This plate carries the motor and the four finger brackets of a small claw gripper. Two identical ones are stacked. Angles and radii are from the claw's axis.

- **Motor, below:** a round boss 4 mm across on the axis, 0.8 mm high, and two M1.6 threads 9 mm apart on the 0°–180° line. The screws are 6 mm long and may enter the gearbox by no more than 1.5 mm. The motor's shaft, an M3 screw, turns on the axis and runs up through both plates.
- **Standoffs, below:** four M3 threads at radius 12 mm, at 45° and every 90° on.
- **Brackets, at 0°, 90°, 180° and 270°:** each is 6 mm thick, slides in from outside until its body stands at radius 13.5 mm, and grips the stack in a mouth 5.2 mm high. An M2 screw passes through at radius 10 mm.

At worst a bracket pushes inward with 71 N and tips outward with 0.7 N m. Dry indoor use; 600 a year.

The bracket mouth and the motor screws both set the thickness. Two 2.5 mm sheets make 5 mm, which slides into 5.2 mm and lets the 6 mm screws enter the gearbox by 1 mm, short of the 1.5 mm limit. That holds only for sheet of true thickness. Acrylic sold as 2.5 mm can be 10% out, so a pair may measure 4.5 to 5.5 mm: at the thick end it won't enter the mouth, and at the thin end the screws reach their limit. Measure the sheet before cutting, and stack only pairs that come to 4.9 to 5.1 mm.

I cut it from acrylic on the laser, so notches and holes come from one program and keep their places to each other. Each notch is 6.3 mm wide for a 6 mm bracket, and its floor at 13.5 mm takes the inward push. The notch mouths have 0.5 mm radii to lead the bracket in.

The disc is 34 mm across, so the notch sides guide the bracket over about 2.6 mm. With 0.3 mm of play they alone would let it turn by about 7°. The flat notch floor is what squares it, so hold each bracket hard against the floor while its M2 screw is tightened. Between notch floor and M2 hole, 2.3 mm of material remains.

A 4.2 mm centre hole locates the motor by its boss, and clears the M3 shaft by 0.6 mm all round. The screw holes are clearance: 1.8, 2.4 and 3.3 mm.

The part in FreeCAD (millimetres):

```python
"""Motor disc."""

import math
import FreeCAD as App
import Part
from FreeCAD import Vector

DISC_T = 2.5  # black acrylic; two discs are stacked
PRINTED = 6  # thickness of the printed brackets
FIT = 0.3  # play of a bracket in its notch, both sides together
LEAD_IN = 0.5
M3_HOLE = 3.3
M2_HOLE = 2.4
M16_HOLE = 1.8
DISC_D = 34
STANDOFF_R = 12
NOTCH_R = 13.5  # floor of the notch that a bracket sits in
BRACKET_SCREW_R = 10
MOTOR_BOSS_HOLE = 4.2
MOTOR_HOLES = 9


def polar_holes(diameter, radius, count, start_angle=0):
    angles = [math.radians(start_angle + i * 360 / count) for i in range(count)]
    return [
        Part.makeCylinder(diameter / 2, DISC_T, Vector(radius * math.cos(a), radius * math.sin(a), 0))
        for a in angles
    ]


disc = Part.makeCylinder(DISC_D / 2, DISC_T)
notch = Part.makeBox(DISC_D, PRINTED + FIT, DISC_T, Vector(NOTCH_R, -(PRINTED + FIT) / 2, 0))
disc = disc.cut([notch.rotated(Vector(0, 0, 0), Vector(0, 0, 1), 90 * i) for i in range(4)])
mouths = [e for e in disc.Edges if math.hypot(e.CenterOfMass.x, e.CenterOfMass.y) > DISC_D / 2 - 0.1]
disc = disc.makeFillet(LEAD_IN, mouths)

holes = polar_holes(M3_HOLE, STANDOFF_R, 4, start_angle=45)
holes += polar_holes(M2_HOLE, BRACKET_SCREW_R, 4)
holes.append(Part.makeCylinder(MOTOR_BOSS_HOLE / 2, DISC_T))  # N20 face: boss and two M1.6 screws
holes += polar_holes(M16_HOLE, MOTOR_HOLES / 2, 2)

result = disc.cut(holes)
Part.show(result)
```
